Please design the left half of a 3.4 kg blower's carrying handle. A right half closes on it at the middle plane. Outdoors, gloved hands, 100,000 a year. Positions are (forward, up) in mm from a ground datum at the rear.

- Housing sockets: (50.3, 189), sloping 38° down forwards, 16.2 x 16.2; (247.5, 195), 31.5° up forwards, 30.2 long x 20.2 wide. Shelves 9.4 and 19.4 inside must retain the handle. An 8 mm boss crosses at (251.5, 187).
- Trigger: 14 wide, 4 mm trunnions at (199, 223), reaches 51 back in a tongue 10 wide and 2 thick, its top level with the pivot, swings 9° up. Clench: 100 N, 40 behind the pivot. Its spring, 7 across and 18 long, stands 32 behind and 4 below the pivot.
- Switch: 6.4 thick, 2.4 holes at (213.3, 233 ± 4.75).
- Centred 214.5 forward: button panel 49 x 28, end tongues 55 x 14 x 1.6, underside 249.5 up; board tabs 55 x 12 x 1.6, underside 244.4.
- Four 1.3 mm wires leave through the front socket.

Sun and knocks point to ASA, and the volume to injection moulding. I draw the half sideways, so every seat is a rib or peg open towards the middle plane and the parts can be laid in from there.

The wall is 2.5 mm. Each end has a hollow spigot whose flange stands 2.5 mm out all round and catches behind the housing's shelf. A hole in the front spigot clears the boss, and two small fences keep the wires off it.

The clench sets the trigger's upper stop. 100 N at 40 mm puts 82 N on a stop 49 mm from the pivot. A free rib would bend, so a second rib props it against the roof. Shared with the right half over 10 mm of width, the 1.5 mm prop sees 5.5 MPa.

Two pegs with 2.2 mm tips locate the switch. Slotted ribs hold the panel and board by their ends. Two 8 mm posts take the closing screws, and a 1.1 mm tongue along the rim keeps the halves in line.

The model, in build123d:

```python
"""Handle left."""

from functools import cache
from itertools import pairwise
from build123d import *

WALL, RIB, LAP, DRAFT, PLAY = 2.5, 1.5, 1.3, 0.6, 0.2
RIB_DRAFT = 0.5
OUT = 72  # beyond the widest face
SIDE, ADD, CUT, KEEP = Plane.XZ, Mode.ADD, Mode.SUBTRACT, Mode.INTERSECT
MOUTH = 412.5
LABEL_DEPTH = 0.6
LOOP_OUT = [(3, 153), (56, 227, 55), (160, 254.5, 300), (232, 254.5, 35), (320, 151)]
LOOP_IN = [(84, 153), (59, 166, 11), (76, 194, 25), (158, 215.5, 200), (199, 215, 16), (245, 149)]
LOOP_W = [(0, 37), (0.03, 31), (0.06, 26), (0.1, 21.5), (0.15, 19.3), (0.24, 17), (0.65, 17), (0.82, 20), (1, 22)]  # half width along the loop
GRIP = [(35, 220), (80, 177.5), (147, 200), (145, 224, 4), (168, 226, 4), (174, 244, 20), (173, 262), (35, 262)]
GROOVE, NICKS = 1.3, (17, 19.2)  # round the grip, and above the rear seam
POD = [(175, 236), (184, 255.5, 8), (243, 255.5, 8), (256, 248.5, 20), (266, 236), (266, 208), (250, 208), (222, 236)]
POD_PLAN, POD_R, POD_BLEND = [(160, 6), (160, -16), (262, -16, 15), (262.4, 6)], 3, 8
BEZEL, BEZEL_W = [(149, 219), (149.5, 212, 1.2), (176, 213.5), (197, 213.7, 14), (207, 203.5, 1.2), (211, 206.5), (200, 221)], 9.3
SEAMS = [((50.3, 189), -38), ((247.5, 195), 31.5)]  # middle, slant
SPIGOTS = [(8, 8, 12), (15, 10, 22)]  # half length, half width, depth
GRIP_RIBS, HANDLE_GATE = [((72, 212), 25), ((110, 224), 15), ((132, 230), 15)], (244.6, 168.2)
LATCH_AT = (31, 163.5)
HOUSING_SCREWS = [(*LATCH_AT, 8), (199, 139.5, -10), (251.5, 187, 2), (380.5, 128.5, 7.5), (379, 16, 2), (283, 15, 10)]
HANDLE_SCREWS = [(92, 221, 2), (182.5, 238.5, 2)]
OPEN_WELLS = {380.5: 1, 283: -1}  # the housing's wells that run out up or down through its skin; the handle has none
WELL = 9.2
BOSS_WALL = 1.7
POST = 8
PILOT = 3.3
PILOT_L = 33
NEST = 1.5
TRIGGER_AT, TRIGGER_W, TRIGGER_SWING, TRUNNION = (199, 223), 14, 9, 4
TRIGGER_SLOT = [(-46.5, -1), (-46.5, -20), (3, -18), (8, -13.5), (6, -1)]
TRIGGER_SEAT = (-32, -4)
TRIGGER_SPRING = dict(wire=0.7, outer=7, active_coils=9, free_length=25.5, fitted_length=18)
SWITCH_AT, SWITCH, SWITCH_HOLES, SWITCH_HOLE = (211.3, 233), (10, 6.4, 20), [(2, -4.75), (2, 4.75)], 2.4  # subminiature microswitch
PANEL_X, PANEL_Z, PANEL, TONGUE = 214.5, 249.5, (49, 28, 8.2), (55, 14, 1.6)
KEYPAD_TAB = (55, 12)
KEYPAD_Z = 244.4
PCB = 1.6
FENCE = (7, 8.5)


def frame(at, angle=0):
    """The side view with its origin at (x, z), turned by angle."""
    return Plane(SIDE.location * Location(at, angle))


def path(points, close=False):
    wire = Wire.make_polygon([p[:2] for p in points], close)
    for x, z, radius in (p for p in points if len(p) > 2):
        wire = wire.fillet_2d(radius, wire.vertices().sort_by_distance((x, z))[:1])
    return wire


def outline(points, grow=0):
    wire = path(points, True)
    return Face(wire.offset_2d(grow, Kind.INTERSECTION) if grow else wire)


def rect(x0, x1, z0, z1):
    return [(x0, z0), (x1, z0), (x1, z1), (x0, z1)]


def left(way):
    return Vector(-way.Y, way.X).normalized()


def along(rows, x):
    """The row at x, on curves through the rows that never overshoot them."""
    k = max(i for i, row in enumerate(rows[:-1]) if row[0] <= x)
    step = rows[k + 1][0] - rows[k][0]
    t, row = (x - rows[k][0]) / step, []
    for c in range(1, len(rows[0])):
        rates = [(b[c] - a[c]) / (b[0] - a[0]) for a, b in pairwise(rows)]
        slopes = [rates[0], *(2 * p * q / (p + q) if p * q > 0 else 0 for p, q in pairwise(rates)), rates[-1]]
        row.append(rows[k][c] + step * t * (t * (3 - 2 * t) * rates[k] + (1 - t) ** 2 * slopes[k] + t * (t - 1) * slopes[k + 1]))
    return row


def pad(shape, start=0, end=OUT, grow=0, draft=DRAFT, mode=ADD, on=SIDE):
    """An outline drawn out from the parting; it narrows by draft."""
    face = outline(shape, grow) if isinstance(shape, list) else shape
    solid = Solid.extrude(face, (0, 0, end - start))
    if draft:
        solid = solid.draft(solid.faces().sort_by(Axis.Z)[1:-1], Plane.XY, draft)
    add(on.offset(start) * solid, mode=mode)


def rib(a, b, start=0, thick=RIB, on=SIDE):
    a, b = Vector(a), Vector(b)
    half = left(b - a) * thick / 2
    pad([tuple(p)[:2] for p in (a - half, b - half, b + half, a + half)], start, draft=-RIB_DRAFT, on=on)


def peg(at, d, start, end=OUT, draft=-DRAFT, mode=ADD, on=SIDE):
    pad(Pos(at) * Face(Wire.make_circle(d / 2)), start, end, draft=draft, mode=mode, on=on)


@cache
def loop(depth):
    outer, inner, sections = path(LOOP_OUT), path(LOOP_IN), []
    for t in (k / 48 for k in range(49)):
        a, b = outer @ t - left(outer % t) * depth, inner @ t + left(inner % t) * depth
        wide = along(LOOP_W, t)[0] + 1 - depth * max(1, 1.4 - 5 * t)
        arch = [a + (b - a) * u + (0, 0, h * wide) for u, h in ((0, 0), (0.012, 0.85), (0.12, 1.175), (0.88, 1.175), (0.988, 0.85), (1, 0))]
        sections.append(SIDE.offset(-1) * Wire([Edge.make_bezier(*arch), Edge.make_line(b, a)]))
    return Solid.make_loft(sections).split(SIDE)


def sharp(edge, solid):
    a, b = (face.normal_at(edge @ 0.5) for face in solid.faces() if edge in face.edges())
    return a.get_angle(b) > 10


def between_seams():
    ends = [tuple((Location(*seam) * Pos(x, 0)).position)[:2] for seam in SEAMS for x in (-36, 36)]
    return [*ends, (300, 270), (20, 270)]


@cache
def handle_body(depth):
    with BuildPart() as part:
        extrude(outline(POD_PLAN, -depth), 260, dir=(0, 0, 1))
        pad(POD, grow=-depth, draft=1.5, mode=KEEP, end=20)
        fillet(part.edges().filter_by(lambda e: e.center().Z > 238 and e.center().Y < -1 and sharp(e, part.part)), POD_R - depth)
        add(loop(depth))
        pad(between_seams(), -1, grow=-depth - PLAY / 2, mode=KEEP)
        if not depth:
            grip = part.faces().filter_by(GeomType.BSPLINE).sort_by(SortBy.AREA)[-1]
            fillet(grip.edges().filter_by(lambda e: (m := e @ 0.5).X > 170 and m.Y < -0.01 and m.Z > 205), POD_BLEND)
    return part.part


def boss(x, z, d, start):
    """A round boss, or one that runs out into the skin above or below it."""
    if x not in OPEN_WELLS:
        return peg((x, z), d, start)
    r, way = d / 2, OPEN_WELLS[x]
    pad([(x - r, z + 12 * way), (x - r, z - r * way, r - 0.1), (x + r, z - r * way, r - 0.1), (x + r, z + 12 * way)], start, draft=-DRAFT)


def wells(screws, grow=0):
    with BuildPart() as part:
        for x, z, meet in screws:
            boss(x, z, WELL + 2 * grow, meet + WALL - grow * (WALL + NEST) / BOSS_WALL)
    return part.part


def parting(solid):
    return solid.faces().filter_by(GeomType.PLANE).filter_by_position(Axis.Y, -0.001, 0.001)


def spring_seat(x, z, on):
    """A rib that a spring stands under, with a cup for its end."""
    rib((x - 6, z - 0.25), (x + 6, z - 0.25), thick=3.5, on=on)
    add(on * Solid.make_cylinder(3.8, 3, Plane((x, z, 0), z_dir=(0, -1, 0))), mode=CUT)


@cache
def handle_openings():
    """What the core cuts from the parting outward."""
    with BuildPart() as part:
        for seam, (long, wide, deep) in zip(SEAMS, SPIGOTS):
            pad(rect(WALL - long, long - WALL, -deep - 3, 5), 0, wide - WALL, on=frame(*seam))
        for x in (FENCE[0], -FENCE[1]):  # fences keep the wires off the front spigot's screw
            pad(rect(x, x + FENCE[1] - FENCE[0], 1 - SPIGOTS[1][2], 0), 0, draft=-DRAFT, mode=CUT, on=frame(*SEAMS[1]))
        pad(TRIGGER_SLOT, 0, TRIGGER_W / 2 + 0.3, on=frame(TRIGGER_AT))
        peg(HOUSING_SCREWS[2][:2], WELL + 2 * BOSS_WALL + 0.6, 0, SPIGOTS[1][1] + 1, 0)  # a boss of the housing crosses the front spigot; its right end is wider
        pad(rect(PANEL_X - PANEL[0] / 2, PANEL_X + PANEL[0] / 2, PANEL_Z, 262), 0, PANEL[1] / 2 + PLAY, 0.3)
    return part.part


def handle_ribs():
    """All that stands inside a handle half"""
    with BuildPart() as part:
        for place in GRIP_RIBS:
            rib((0, -25), (0, 25), on=frame(*place))
        peg(TRIGGER_AT, POST, TRIGGER_W / 2 + 0.4)
        peg(TRIGGER_AT, TRUNNION + 0.3, TRIGGER_W / 2, draft=DRAFT, mode=CUT)
        rib((-53, -2.8), (-47, -2.8), on=frame(TRIGGER_AT))  # the trigger's two stops
        rib((-53, 0.8), (-45, 0.8), on=frame(TRIGGER_AT, -TRIGGER_SWING))
        rib((-49, 0.8), (-49, 25), on=frame(TRIGGER_AT, -TRIGGER_SWING))  # props the upper stop against the roof
        spring_seat(TRIGGER_SEAT[0], TRIGGER_SEAT[1] + TRIGGER_SPRING["fitted_length"], frame(TRIGGER_AT))
        for hole in SWITCH_HOLES:
            peg(hole, 3.8, SWITCH[1] / 2 + PLAY / 2, on=frame(SWITCH_AT))
            peg(hole, SWITCH_HOLE - PLAY, 0.4, 4, on=frame(SWITCH_AT))
        for x in (PANEL_X - PANEL[0] / 2 - 1.4, PANEL_X + PANEL[0] / 2 + 1.4):  # slotted for panel and keypad
            rib((x, KEYPAD_Z - 2.5), (x, 260), thick=2)
            pad(rect(x - 2, x + 2, PANEL_Z, PANEL_Z + TONGUE[2]), 0, TONGUE[1] / 2 + PLAY, 0.15, mode=CUT)
            pad(rect(x - 2, x + 2, KEYPAD_Z, KEYPAD_Z + PCB), 0, KEYPAD_TAB[1] / 2 + PLAY, 0.15, mode=CUT)
    return part.part


@cache
def handle_half():
    with BuildPart() as part:
        add(handle_body(0))
        with BuildPart(mode=CUT):
            pad(GRIP, -1, 25, draft=-DRAFT)
            pad(GRIP, -1, 25, -GROOVE, mode=CUT)
            for z in NICKS:
                pad(rect(-8, 3, z - 0.5, z + 0.5), 10, 25, draft=0, on=frame(*SEAMS[0]))
            add(loop(LABEL_DEPTH), mode=CUT)
        with BuildPart():
            pad(BEZEL, 0, BEZEL_W)
            for seam, (long, wide, deep) in zip(SEAMS, SPIGOTS):
                pad(rect(-long, long, 1 - deep, 1), 0, wide, on=frame(*seam))
                pad(rect(-long - WALL, long + WALL, -deep, WALL - deep), 0, wide + WALL, on=frame(*seam))
            pad(rect(-9, 9, -9, 0), -1, draft=-DRAFT, mode=CUT, on=frame(HANDLE_GATE))
        with BuildPart(mode=CUT):
            add(handle_body(WALL))
            add(handle_ribs(), mode=CUT)
        add(handle_openings(), mode=CUT)
    return part.part


half = handle_half()
shape = handle_body
screws = HANDLE_SCREWS

skin = shape(WALL / 2 + PLAY / 2)
with BuildPart() as tongue:
    extrude(parting(half), LAP - PLAY)
    extrude(parting(skin), 2 * LAP, both=True, mode=KEEP)
with BuildPart() as part:
    for x, z, meet in screws:
        peg((x, z), POST, -meet)
        if x in OPEN_WELLS:
            boss(x, z, POST + 0.6, 0)
        peg((x, z), PILOT, -meet, PILOT_L - meet, DRAFT, CUT)
    add(skin.fuse(Solid.make_box(MOUTH, OUT, 260)), mode=KEEP)
    add([half, tongue.part - Pos(0, 20, 0) * wells(screws, BOSS_WALL + PLAY)])
    mirror(about=SIDE, mode=Mode.REPLACE)

result = part.part
```
